A small lever is wanted for a robot's door drive. It sits on an upright 8 mm shaft and pulls a link, turning through 100 degrees.

Datum: the shaft's axis, and the lever's underside as height zero. The link hangs below on a bought shoulder screw with an M6 thread, 11 mm long, whose shoulder seats on a 1.6 mm washer. Its axis must be 16 mm from the shaft's, to match the door. The shaft has a 3 mm cross hole 4.8 mm up.

The drive gives 2.8 N m, and the link pulls with up to 281 N. Two inductive sensors with 2 mm range look down from 10.9 mm up. They cover radii from 17 to 37 mm, on lines 16 degrees beyond each end of the swing, and should sense the lever itself. Allow for 600 a year.

The sensors settle the material: inductive heads reach furthest on steel. The lever is S235, laser-cut and zinc-plated.

At 9.53 mm thick, its top passes about 1.3 mm under the sensors. That thickness also takes the whole 9.4 mm of thread that the link screw has left above its washer, so the screw does not stand out on top.

The outline is a plain slot shape, 16 mm wide, with round ends about the two axes. It reaches 24 mm from the shaft, 7 mm into the sensors' field, and leaves 4 mm of wall round the shaft.

The shaft's bore is reamed to 8 mm. A 3 mm hole crosses it at mid-thickness for a spring pin, since a clamp or set screw could slip on a round shaft as the door reverses. The pin's two sections carry 2,800 / 8 = 350 N each, about 80 MPa.

The part in CadQuery (millimetres):

```python
"""Crank. The origin is on the shaft's axis at mid-thickness, 4.765 mm above the underside."""

import cadquery as cq

PLATE_3_8 = 9.53
CRANK_R = 16
CRANK_W = 16
CRANK_T = PLATE_3_8
LINK_THREAD = 6
SHAFT_D = 8
CROSS_PIN = 3

crank = (
    cq.Workplane("XY")
    .center(CRANK_R / 2, 0)
    .slot2D(CRANK_R + CRANK_W, CRANK_W)
    .extrude(CRANK_T / 2, both=True)
    .faces(">Z")
    .workplane(origin=(0, 0, 0))
    .hole(SHAFT_D)
    .faces(">Z")
    .workplane(origin=(CRANK_R, 0, 0))
    .hole(LINK_THREAD)
)
cross_pin = cq.Workplane("XZ").circle(CROSS_PIN / 2).extrude(CRANK_W, both=True)

result = crank.cut(cross_pin)
```
